- One of four columns between the base plate and top plate of an indoor robot; the bin and its load stand on the top plate.
- The plates' facing surfaces are 276 mm apart.
- Datum: the outer face of the electronics deck's folded edge, which lies flat against the column. Outward is away from the deck.
- Each plate has two holes for M5 screws, 22 mm apart and 17 mm outward. Screws enter from below the base plate and from above the top plate; no spanner reaches between.
- The deck edge has an M4 thread on the column's middle line, 119 mm above the base plate.
- Cables up to 5 mm thick run down the outer side and need shelter.
- Load per column: 200 N up or down, with 25 N sideways at the top.
- 800 a year.

Both ends need a flat foot and the deck needs a flat face, so I fold one blank of 3 mm mild steel into a channel with a foot at each end. It is powder-coated.

The web is 56 mm wide. Side flanges, 20 mm deep, stiffen it and shelter the cables. They stop 12 mm short of each end to leave the foot bends free.

The feet are 44 mm wide and 26 mm long. They are the weak place: the screws sit 15.5 mm from the web's middle. With the sideways load acting over half the height, (200 × 15.5 + 25 × 138) / (31 × 3²/6) = 141 MPa beside the nut holes, 60% of yield.

M5 clinch nuts in the feet take screws from outside, so nothing has to be held between the plates. The deck hole is repeated at 157 mm, which is 119 from the other end. The column can then be fitted either way up.

CAD program (CadQuery, mm):

```python
"""Upright."""

import cadquery as cq

CLEAR = {3: 3.4, 4: 4.5, 5: 5.5, 6: 6.6, 8: 9}
CLINCH = {4: 5.4, 5: 6.4}
SHELL_T = 3
TOP_Z = 354
PLATE_Z = 66
BASE_PLATE_T = 5
PLATE_T = 4
PLATE_TOP = PLATE_Z + BASE_PLATE_T
TOP_PLATE_Z = TOP_Z - SHELL_T - PLATE_T
UPRIGHT_W = 56
UPRIGHT_T = 3
UPRIGHT_LEG = 26
UPRIGHT_SCREWS = (22, 17)
DECK_Z = 205
DECK_SCREW_DROP = 15
SIDES = (1, -1)


def folded(t, outer, inner, bends):
    """A channel of bent sheet, open towards +y; the inside radius is one thickness."""
    centered = (True, False, True)
    sheet = cq.Workplane("XY").box(*outer, centered=centered).edges(bends).fillet(2 * t)
    space = cq.Workplane("XY", origin=(0, t, 0)).box(*inner, centered=centered).edges(bends).fillet(t)
    return sheet.cut(space)


h, t = TOP_PLATE_Z - PLATE_TOP, UPRIGHT_T
end_w = UPRIGHT_W - 4 * t
side_h = h - 4 * t - 12

ends = folded(t, (end_w, UPRIGHT_LEG, h), (end_w, UPRIGHT_LEG, h - 2 * t), "|X and <Y")
sides = folded(t, (UPRIGHT_W, 20, side_h), (UPRIGHT_W - 2 * t, 20, side_h), "|Z and <Y")
upright = ends.union(sides).translate((0, 0, h / 2))

clinch_holes = (
    cq.Workplane("XY")
    .pushPoints([(s * UPRIGHT_SCREWS[0] / 2, UPRIGHT_SCREWS[1]) for s in SIDES])
    .circle(CLINCH[5] / 2)
    .extrude(h)
)
deck_holes = (
    cq.Workplane("XZ")
    .pushPoints([(0, DECK_Z - DECK_SCREW_DROP - PLATE_TOP), (0, h - DECK_Z + DECK_SCREW_DROP + PLATE_TOP)])
    .circle(CLEAR[4] / 2)
    .extrude(-t)
)

result = upright.cut(clinch_holes).cut(deck_holes)
```
